- 2,000 a year, to hold a small gearmotor down on the flat 3 mm deck of a classroom robot.
- Datum: on the deck under the motor's axis; y runs along the axis, away from the wheel.
- Motor can: 12 mm round with flats 10 mm apart, one flat on the deck, from y = -6 to 7.8. The motor ends at y = 9.
- Gearbox: an open frame 12 x 10 on the wheel side. Its back plate fills y = -6 to -6.8, and the next plate starts at -9. Between them the space beyond x = -4.9 is free.
- Deck slots: 2.4 wide at x = ±9.25, y = -6.5 to 7.5. Each has an inward notch to x = ±6.25, 2.4 long, centred on y = 2.6.
- The wheel, at y = -23, lifts with 1.3 N and is pushed on and pulled off by hand. Stall torque is 0.03 N m.

The wheel's 1.3 N tips the motor about its inner end, so the clamp must hold 1.3 x 32 / 9 = 4.6 N down at its middle. Stall torque, tipping the frame over its lower edge, adds 5 to 6 N. That suits a small ABS moulding: a saddle with walls of about 1.1 mm and two ears for M2 screws.

The ears sit flat on the deck, so excess screw force never reaches the can. The roof clears the can by 0.1 mm, and four cones under it reach 0.25 mm into the can's space. They crush to suit each motor.

A key under each ear fits its notch with 0.1 mm a side and stops the motor from twisting. Pushing the wheel on drives the gearbox's back plate against the saddle's end. Pulling it off is resisted by a 6 mm high hook that overlaps that plate's wheel-side face by 0.9 mm.

The saddle's open ends lean 3°, so that the two mould halves shut on each other without slides.

CAD program (build123d, mm):

```python
"""Motor clamp."""

from math import acos, atan2, cos, degrees, hypot, radians, sin, tan
from build123d import *

UP = (Align.CENTER, Align.CENTER, Align.MIN)
DRAFT = 1  # degrees, on moulded walls
SLOPE = tan(radians(DRAFT))
SHUT_OFF = 3  # degrees, on the walls along which a mould's halves shut on each other
LEAD_IN = 0.3
MOTOR_W, MOTOR_H = 12, 10
GEAR_PLATE_T = 0.8
M2_HOLE = 2.4
CLAMP_L = 12
CLAMP_W = 14.4
CLAMP_TOP = 1.4
CLAMP_R = 1.5
CLAMP_FOOT_L = CLAMP_L + MOTOR_H * tan(radians(SHUT_OFF))  # the saddle has its length at the axle's height, above which the gearbox bears on it
CLAMP_SPAN, EAR_R, EAR_T, EAR_ROOT = 18.5, 4, 2.5, 11
CLAMP_SQUEEZE, ROOF_PLAY = 0.25, 0.1  # with the ears down on the deck, four crush cones press this far onto the can, and the roof clears it
CRUSH_CONE, CRUSH_CONE_PITCH = (0.15, 0.5), (4, 9)  # their radii at tip and root, and their spacing across and along the can
KEY_Y, KEY_SIZE, KEY_PLAY = 2.6, (4, 2.2, 2), 0.2  # a key under each ear, inboard of the screw, in a notch of the plate's slot
HOOK_H, HOOK_T, HOOK_REACH, HOOK_PLAY = 6, 1.5, 0.9, 0.2  # reaches round the gearbox's back plate, on the side that has no gear
PITCH = 2.54


def row(count, pitch=PITCH):
    """Evenly spaced offsets about 0."""
    return [(k - (count - 1) / 2) * pitch for k in range(count)]


def polar(radius, angle):
    return radius * cos(radians(angle)), radius * sin(radians(angle))


KEY_X = (CLAMP_SPAN + M2_HOLE - KEY_PLAY - KEY_SIZE[0]) / 2

height = MOTOR_H + CLAMP_TOP
with BuildPart() as clamp:
    with BuildSketch(Plane.XZ) as outline:
        Trapezoid(CLAMP_W, height, 90 - DRAFT, align=(Align.CENTER, Align.MIN))
        fillet(outline.vertices().group_by(Axis.Y)[-1], CLAMP_R)
    extrude(amount=CLAMP_L, both=True)
    with BuildSketch(Plane.YZ):  # the two open ends
        Trapezoid(CLAMP_FOOT_L, height, 90 - SHUT_OFF, align=(Align.CENTER, Align.MIN))
    extrude(amount=CLAMP_W, both=True, mode=Mode.INTERSECT)
    root_x, root_y, screw_x = CLAMP_W / 2 - 0.5, EAR_ROOT / 2, CLAMP_SPAN / 2
    touch_x, touch_y = polar(EAR_R, degrees(atan2(root_y, root_x - screw_x) - acos(EAR_R / hypot(root_x - screw_x, root_y))))
    flank = [(root_x, -root_y), (screw_x + touch_x, -touch_y), (screw_x + touch_x, touch_y), (root_x, root_y)]
    with BuildSketch():  # ears, with flanks that touch their round ends
        Polygon(*flank, *[(-x, -y) for x, y in flank], align=None)
        with GridLocations(CLAMP_SPAN, 1, 2, 1):
            Circle(EAR_R)
    extrude(amount=EAR_T, taper=DRAFT)
    with BuildSketch(Plane.XZ):  # saddle for the N20 can, 12 x 10
        with Locations((0, MOTOR_H / 2)):
            Circle(MOTOR_W / 2)
            Rectangle(MOTOR_W + 1, MOTOR_H + 2 * ROOF_PLAY, mode=Mode.INTERSECT)
        Trapezoid(MOTOR_W + 2 * SLOPE * MOTOR_H / 2, MOTOR_H / 2, 90 - DRAFT, align=(Align.CENTER, Align.MIN))
    extrude(amount=CLAMP_L, both=True, mode=Mode.SUBTRACT)
    with Locations((0, 0, MOTOR_H - CLAMP_SQUEEZE)), GridLocations(*CRUSH_CONE_PITCH, 2, 2):
        Cone(*CRUSH_CONE, CLAMP_SQUEEZE + ROOF_PLAY, align=UP)
    inside, tip, end = -(MOTOR_W + HOOK_PLAY) / 2, HOOK_REACH - MOTOR_W / 2, -CLAMP_L / 2
    back, catch = inside - HOOK_T, end - GEAR_PLATE_T - HOOK_PLAY
    with BuildSketch():  # the gearbox's back plate lies between the saddle's end and this hook
        Polygon((back, end + HOOK_T), (back, catch - HOOK_T), (tip, catch - HOOK_T), (tip, catch), (inside, catch), (inside, end + HOOK_T), align=None)
    extrude(amount=HOOK_H, taper=DRAFT / 2)
    with BuildSketch():
        with Locations(*[(x, KEY_Y) for x in row(2, 2 * KEY_X)]):
            Rectangle(*KEY_SIZE[:2])
    extrude(amount=-KEY_SIZE[2], taper=DRAFT)
    chamfer(clamp.edges().group_by(Axis.Z)[0], LEAD_IN)
    with GridLocations(CLAMP_SPAN, 1, 2, 1):
        Cylinder(M2_HOLE / 2, EAR_T, align=UP, mode=Mode.SUBTRACT)

result = clamp.part
```
